This part carries a grinder's wheelhead up and down its column over 100 mm. Sizes in mm from the column's axis at mid-height; x points to the work.

- Column: 50 diameter. Its fixed key spans x -4 to 10 and reaches y 29.5. A bronze gib, 4 x 8 x 60, takes up play behind the key.
- Saddle cap: meets this part at x 10, and guides the key's front.
- Height lock: an M8 knob, threaded 5 to 35 from its point, presses a 6 long shoe on the key's outer face.
- Rear bracket: face at x -85, 132 across, with a bore 64 x 12.5. Wedges 6 beyond the face clamp it, bevelled 30° to the bore's axis. It turns 90°, limited by a 6 pin at y -52.
- Column foot: at the lowest setting its 63 boss reaches z -65.

The wheel takes 50 N, 180 sideways and 138 ahead. Dry dust; 60 a year.

Iron suits a sliding bore, and sand casting suits 60 a year. The mould parts on the plane of symmetry, so the window between the two rear ribs needs no core. Those ribs carry the bracket's face past the column.

- **Guide:** the bore bears over about 142 mm, above a 64 mm recess that clears the foot's boss. With the load √(138² + 180²) = 227 mm out, a guide shorter than 2 x 0.15 x 227 = 68 mm would jam.
- **Keyway:** it is open at the joint, so it is a plain milled step. It leaves 0.5 mm behind the gib, which two M4 screws set from the window. Grinding loads the key with 50 x 180 / 27 = 333 N.
- **Rear spigot:** 63.94 mm, with a 7 mm groove whose 30° flank lets the wedges pull the faces together.
- **Height lock:** its M8 thread ends 26 mm from the knob's point, and a 9 mm clear hole follows.
- **Joint:** four M8 screws, 120 mm apart each way, pass into the cap.

The part in CadQuery (millimetres):

```python
"""Saddle."""

import math
import cadquery as cq

DRAFT = 1
POCKET_DRAFT = 2
STOCK = 3
COLUMN_D = 50
SWIVEL_PLAY = 0.06
SADDLE_W = 156
REAR_FACE = -85
REAR_LOCK_X = -91
STOP_PIN_R = 52
SADDLE_BACK = -17
SADDLE_SPLIT = 10
REAR_DISC = (135, 23)
FOOT_ROOM = (64, 15)
STOP_PIN_D = 6
COLUMN_KEY = (14, 9, 180)
COLUMN_KEY_FLOOR = 20.5
SADDLE_GIB = (4, 8, 60)
LOCK_D = 8
LOCK_TAP = 26
WEDGE_ANGLE = 30
WEDGE_GROOVE_W = 7
WEDGE_SLOPE = math.tan(math.radians(WEDGE_ANGLE))
SHOE_BORE = 6.8
SHOE_L = 6
CLEARANCE = {8: 9}
COUNTERBORE = 14

SADDLE_GIB_XS = (SADDLE_SPLIT - COLUMN_KEY[0] - SADDLE_GIB[0], SADDLE_SPLIT - COLUMN_KEY[0])
SADDLE_GIB_YS = (COLUMN_D / 2, COLUMN_D / 2 + SADDLE_GIB[1])
REAR_SWIVEL_D, REAR_SWIVEL_L = 64, 12


def drafted(plane, origin, width, height, length, angle=DRAFT, r=0):
    """A cast form that narrows from a rectangle at the origin; r rounds its corners."""
    outline = cq.Sketch().rect(width, height)
    if r:
        outline = outline.vertices().fillet(r)
    return cq.Workplane(plane, origin=origin).placeSketch(outline).extrude(length, taper=angle)


def drill(d, plane, place, depth):
    return cq.Workplane(plane, origin=place).circle(d / 2).extrude(depth)


def rib_end(edge):
    """Whether an edge is an inside corner, where a rib meets the disc or the slab."""
    box, x = edge.BoundingBox(), edge.Center().x
    return -40 < box.ymin < -1 and box.zmin > -62 and box.zmax < 62 and (-64 < x < -61 or -19 < x < -16)


def cast_disc(d, near, far, edge=3):
    """A cast round whose axis lies in the parting: its front is drafted both ways from there."""
    r = d / 2
    ridge = (r + 1) * math.tan(math.radians(1.2 * DRAFT))
    disc = (
        cq.Workplane("YZ", origin=(near, 0, 0))
        .circle(r)
        .extrude(far + ridge + 0.5 - near)
        .faces(">X").edges().fillet(edge)
    )
    return disc.intersect(
        cq.Workplane("XY")
        .polyline([(near - 1, -r - 1), (far, -r - 1), (far + ridge, 0), (far, r + 1), (near - 1, r + 1)])
        .close()
        .extrude(d, both=True)
    )


def saddle_casting():
    """It is parted on its plane of symmetry; two ribs carry the rear swivel past the column."""
    half, (disc_d, thick) = SADDLE_W / 2, REAR_DISC
    front = REAR_FACE + thick

    # ribs
    x0, x1 = front - 5, SADDLE_BACK + 3
    ribs = drafted("XZ", ((x0 + x1) / 2, 0, 0), x1 - x0, 2 * 59, 40)
    ribs = ribs.intersect(
        cq.Workplane("XY")
        .polyline([(SADDLE_BACK + 2, -36), (SADDLE_BACK + 2, 0), (front - 4, 0), (front - 4, -21)])
        .close()
        .extrude(half, both=True)
    )
    x0, x1 = front - 2, SADDLE_BACK + 1
    ribs = ribs.cut(drafted("ZX", ((x0 + x1) / 2, -40, -1), 68, x1 - x0, 40, POCKET_DRAFT, 8))

    # slab
    x0, x1 = SADDLE_BACK - 1.3, SADDLE_SPLIT + STOCK + 1.3
    slab = drafted("XZ", ((x0 + x1) / 2, 0, 0), x1 - x0, 2 * (half + 1.3), half, r=4)
    slab = slab.faces("<Y").edges().fillet(2)

    # the core of the disc, within its rounded rim, carries the fillets of the ribs
    disc = cast_disc(disc_d, REAR_FACE - 2, front - 1)
    core_r = disc_d / 2 - 1.5
    core = disc.intersect(
        cq.Workplane("YZ", origin=(REAR_FACE + 5, 0, 0))
        .moveTo(0, -core_r)
        .threePointArc((-core_r, 0), (0, core_r))
        .close()
        .extrude(thick + 5)
    )

    side = ribs.union(slab).union(core)
    side = side.edges().filter(rib_end).fillet(2)
    return disc.union(side).union(side.mirror("XZ"))


def rear_spigot():
    """A dovetailed spigot that stands on the rear face."""
    r = (REAR_SWIVEL_D - SWIVEL_PLAY) / 2
    root = r - WEDGE_GROOVE_W * WEDGE_SLOPE
    groove = REAR_FACE - REAR_LOCK_X
    near, far = groove - WEDGE_GROOVE_W / 2, groove + WEDGE_GROOVE_W / 2
    profile = [(0, 0), (r, 0), (r, near), (root, near), (r, far),
               (r, REAR_SWIVEL_L - 0.5), (r - 0.5, REAR_SWIVEL_L), (0, REAR_SWIVEL_L)]
    return (
        cq.Workplane("XY")
        .polyline([(REAR_FACE - z, radius) for radius, z in profile])
        .close()
        .revolve(360, (0, 0, 0), (1, 0, 0))
    )


# the rear face and the split face are machined
saddle = saddle_casting().intersect(
    cq.Workplane("YZ", origin=(REAR_FACE, 0, 0))
    .rect(2 * SADDLE_W, 2 * SADDLE_W)
    .extrude(SADDLE_SPLIT - REAR_FACE)
)
saddle = saddle.union(rear_spigot())

# column bore
saddle = saddle.cut(drill(COLUMN_D, "XY", (0, 0, -SADDLE_W), 2 * SADDLE_W))
saddle = saddle.cut(drill(FOOT_ROOM[0], "XY", (0, 0, FOOT_ROOM[1] - SADDLE_W / 2), -SADDLE_W))  # passes over the foot's boss

# height lock: the thread lies next to the point, and the rest is clear
lock_y = COLUMN_KEY_FLOOR + COLUMN_KEY[1] + SHOE_L
saddle = saddle.cut(drill(SHOE_BORE, "ZX", (0, lock_y - SHOE_L - 2, 0), SHOE_L + 2))
saddle = saddle.cut(drill(LOCK_D, "ZX", (0, lock_y - 1, 0), SADDLE_W))
saddle = saddle.cut(drill(CLEARANCE[LOCK_D], "ZX", (0, lock_y + LOCK_TAP, 0), SADDLE_W))

# keyway
key_x = SADDLE_GIB_XS[0] - 0.5
saddle = saddle.cut(
    cq.Workplane("XY")
    .box(SADDLE_SPLIT - key_x, SADDLE_GIB_YS[1] + 0.5, 2 * SADDLE_W, centered=(False, False, True))
    .translate((key_x, 0, 0))
)

# gib screws
for z in (-20, 20):
    saddle = saddle.cut(drill(4, "YZ", (SADDLE_GIB_XS[0] - 15, sum(SADDLE_GIB_YS) / 2, z), 16 + 3))  # their points stand in the gib's dimples

# stop pin
saddle = saddle.cut(drill(STOP_PIN_D, "YZ", (REAR_FACE, -STOP_PIN_R, 0), 10))

# saddle screws
screws = cq.Workplane("YZ", origin=(-8, 0, 0)).rarray(120, 120, 2, 2)
saddle = saddle.cut(screws.circle(CLEARANCE[8] / 2).extrude(35))
saddle = saddle.cut(screws.circle(COUNTERBORE / 2).extrude(-12))

result = saddle
```
